Rails run along both sides of a medical cart, each on two of these parts. Each part stands between the frame's 4 mm side plate and the back of the rail, 33 mm further out, and passes through a thin cover that gets a hole to suit. One M6 screw goes through rail and part into a nut pressed into the back of the side plate; the plate's hole is 8.7 mm wide. A shelf on the rail reaches 107 mm out from the side plate, and someone may lean on its edge with 150 N. Near the shelf's end one part takes the whole load, up to 19 N m at the side plate. It is wiped daily with disinfectant and stays in view. With four on a cart, 800 a year are needed.

The screw should only pull, and the bending should be taken by the end faces. That settles the diameter. At 22 mm a face of 21 mm remains inside the chamfers. Round the side plate's 8.7 mm hole, the joint opens at the preload times (21² + 8.7²) / (8 × 21) = 3.1 mm. With 8 kN in the M6 screw that is 25 N m, against the 19 asked. A 12 mm spacer would open at about 18 N m.

I turn it from 6061 bar: a plain sleeve, 33 mm long, with both faces square to the bore so that the rail stands parallel to the cart. The outer edges have 0.5 mm chamfers. Black powder coat suits the view and the disinfectant. Both end faces are masked, and so are 22 mm spots where they bear on side plate and rail, and the screw head's seat: coat creeps under the screw's pull, and below 6.2 kN the joint opens at 19 N m. Both ends are alike, so it cannot be fitted the wrong way round.

CAD program (build123d, mm):

```python
"""Rail spacer."""

from build123d import *

RIM_T, RIM_X = 4, 99  # side rims: thickness, inner face
PANEL_X = RIM_X + RIM_T
RAIL_X = 136
SPACER_D = 22
CLEAR = {2.5: 2.9, 3: 3.4, 4: 4.5, 5: 5.5, 6: 6.6, 8: 9}


def chamfered(corners):
    """A closed outline; a corner with a third number is broken by that much."""
    points = []
    for before, corner, after in zip(corners[-1:] + corners[:-1], corners, corners[1:] + corners[:1]):
        here = Vector(corner[:2])
        points += [here + (Vector(other[:2]) - here).normalized() * corner[2] for other in (before, after)] if len(corner) > 2 else [here]
    return [(p.X, p.Y) for p in points]


def outline(corners, plane=Plane.XY):
    """A sketch through corners; a corner with a third number is rounded with that radius."""
    with BuildSketch(plane) as sketch:
        with BuildLine():
            Polyline(*[c[:2] for c in corners], close=True)
        make_face()
        for c in (c for c in corners if len(c) > 2):
            fillet(sketch.vertices().sort_by_distance((c[0], c[1], 0))[0], c[2])
    return sketch.sketch


def section(corners):
    """The half section (radius, z) of a round piece."""
    return outline(chamfered(corners), Plane.XZ)


def spacer_profile():
    return [(CLEAR[6] / 2, 0), (SPACER_D / 2, 0, 0.5), (SPACER_D / 2, RAIL_X - PANEL_X, 0.5), (CLEAR[6] / 2, RAIL_X - PANEL_X)]


profile = spacer_profile()

with BuildPart() as part:
    revolve(section(profile), Axis.Z)

result = part.part
```
